- Job: closes the front of a small towing vehicle's frame and carries its two front castors. 150 a year, indoors.
- Datum: centre line, front face of the body, floor (x, y back, z up).
- Side rails: inner faces at x = ±218.3, outer at ±223.1, starting at y = 28. Each has a slot 40.4 × 5.2 centred at y = 85, z = 102.4.
- Castors: plate tops at z = 100, centres x = ±150, y = 75; four M8 bolts each, 51.5 across by 61.5 along. The wheels trail the swivel axes by 30. Up to 450 N each.
- Front skin: inner face at y = 1.9, corners rounded to 25; M5 screws at x = ±154, z = 158 and 269.
- Scanner guard against the same plane: M5 screws from behind at (±48, 162) and (±30, 122); cable opening 66 × 28 at z = 182.
- Two guard stays below, 6.35 thick, at x = ±64, y = 45.
- Plug box on top: two M4, 138 apart, y = 92.
- Stay ahead of y = 140 and below z = 300.

The castors need a level shelf and the guard an upright face, so one L of 4.76 mm S235, laser cut and folded once, does both. Every hole is cut flat; those for the skin and the plug box are then tapped.

The shelf fills the space between the rails, and a 40 mm tab at each end enters the rail's slot and sets the height for welding. The upright is only 394 mm wide, because the skin's corners curve in there and the rails start further back.

A castor's swivel axis lies 68 mm from the rail, and its wheel, turned inward, stands 30 mm further in. With 450 N at 98 mm, the shelf bends with up to 44 N m. Its 102 mm width, less two 9 mm holes, gives 317 mm³ and 140 MPa, against a yield point of 235 MPa, even without help from the upright. Slots at x = ±64 take the stays' tabs, so a blow on the guard reaches the shelf. The upright ends at z = 290.

The model, in FreeCAD:

```python
"""Nose member."""

import math

import FreeCAD as App
import Part
from FreeCAD import Vector

THIN = 1.52
SKIN = 1.9
LIGHT = 3.04
FRAME = 4.76
CHEEK = 6.35
HEAVY = 7.94
BEND_R = {THIN: 2, SKIN: 2, LIGHT: 3.2, FRAME: 5, CHEEK: 8, HEAVY: 10}
TAB_PLAY = 0.4  # a slot is this much larger than its tab
CLEAR = {3: 3.4, 4: 4.5, 5: 5.5, 6: 6.6, 8: 9, 10: 11}  # ISO 273 clearance holes
WIDTH = 450
SIDE_X = WIDTH / 2
INNER_X = SIDE_X - SKIN
NOSE_SCREWS = [(x, z) for x in (-154, 154) for z in (158, 269)]
CABLE_PORT_Z, CABLE_PORT = 182, (66, 28)
GUARD_BOLTS = [(-48, 162), (48, 162), (-30, 122), (30, 122)]
HOOP_R = 64
RAIL_X = INNER_X - FRAME  # the rails' inner faces
TAB = 40
NOSE_TOP, NOSE_X, NOSE_SHELF_Y, NOSE_TAB_Y = 290, 197, 130, 85
STAY_TAB_Y = 45
STAY_TAB = 20
CASTOR_X = 150
CASTOR_Y = 75
CASTOR_H = 100
CASTOR_HOLES = (51.5, 61.5)


def corners(at, size):
    return [(at[0] + a * size[0] / 2, at[1] + b * size[1] / 2) for a in (-1, 1) for b in (-1, 1)]


CASTOR_BOLTS = [p for s in (1, -1) for p in corners((s * CASTOR_X, CASTOR_Y), CASTOR_HOLES)]
BOX_SCREWS = 138
NOSE_BOX_Y = 92


def folded_angle(x, y, z, end_y, end_z, t):
    """The section of a folded sheet: an angle with its outer corner at (y, z)."""
    r = BEND_R[t]
    cy, cz = y + t + r, z + t + r  # the bend's centre

    def bend(radius, first, last):
        d = radius * math.sqrt(0.5)
        return Part.Arc(first, Vector(x, cy - d, cz - d), last).toShape()

    a = Vector(x, y, end_z)
    b = Vector(x, y, cz)
    c = Vector(x, cy, z)
    d = Vector(x, end_y, z)
    e = Vector(x, end_y, z + t)
    f = Vector(x, cy, z + t)
    g = Vector(x, y + t, cz)
    h = Vector(x, y + t, end_z)
    return Part.Face(Part.Wire([
        Part.makeLine(a, b),
        bend(r + t, b, c),
        Part.makeLine(c, d),
        Part.makeLine(d, e),
        Part.makeLine(e, f),
        bend(r, f, g),
        Part.makeLine(g, h),
        Part.makeLine(h, a),
    ]))


def plate(x, y, width, depth):
    """A block as thick as the shelf, centred on (x, y)."""
    return Part.makeBox(width, depth, FRAME, Vector(x - width / 2, y - depth / 2, CASTOR_H))


def shelf_hole(x, y, r):
    return Part.makeCylinder(r, FRAME, Vector(x, y, CASTOR_H))


def front_hole(x, z, r):
    return Part.makeCylinder(r, FRAME, Vector(x, SKIN, z), Vector(0, 1, 0))


start = 28  # the rails' front ends
section = folded_angle(-NOSE_X, SKIN, CASTOR_H, NOSE_SHELF_Y, NOSE_TOP, FRAME)
member = section.extrude(Vector(2 * NOSE_X, 0, 0))
member = member.multiFuse([
    plate(0, (start + NOSE_SHELF_Y) / 2, 2 * RAIL_X, NOSE_SHELF_Y - start),
    plate(0, NOSE_TAB_Y, 2 * INNER_X - 1, TAB),
]).removeSplitter()

cuts = [shelf_hole(x, y, CLEAR[8] / 2) for x, y in CASTOR_BOLTS]
for s in (-1, 1):
    cuts.append(shelf_hole(s * BOX_SCREWS / 2, NOSE_BOX_Y, 2))  # M4
    cuts.append(plate(s * HOOP_R, STAY_TAB_Y, CHEEK + TAB_PLAY, STAY_TAB + TAB_PLAY))

cuts += [front_hole(x, z, 2.5) for x, z in NOSE_SCREWS]  # M5
cuts += [front_hole(x, z, CLEAR[5] / 2) for x, z in GUARD_BOLTS]
port = Part.makeBox(CABLE_PORT[0], FRAME, CABLE_PORT[1],
                    Vector(-CABLE_PORT[0] / 2, SKIN, CABLE_PORT_Z - CABLE_PORT[1] / 2))
cuts.append(port.makeFillet(6, [e for e in port.Edges if abs(e.BoundBox.YLength - FRAME) < 0.01]))

result = member.cut(cuts).removeSplitter()
Part.show(result)
```
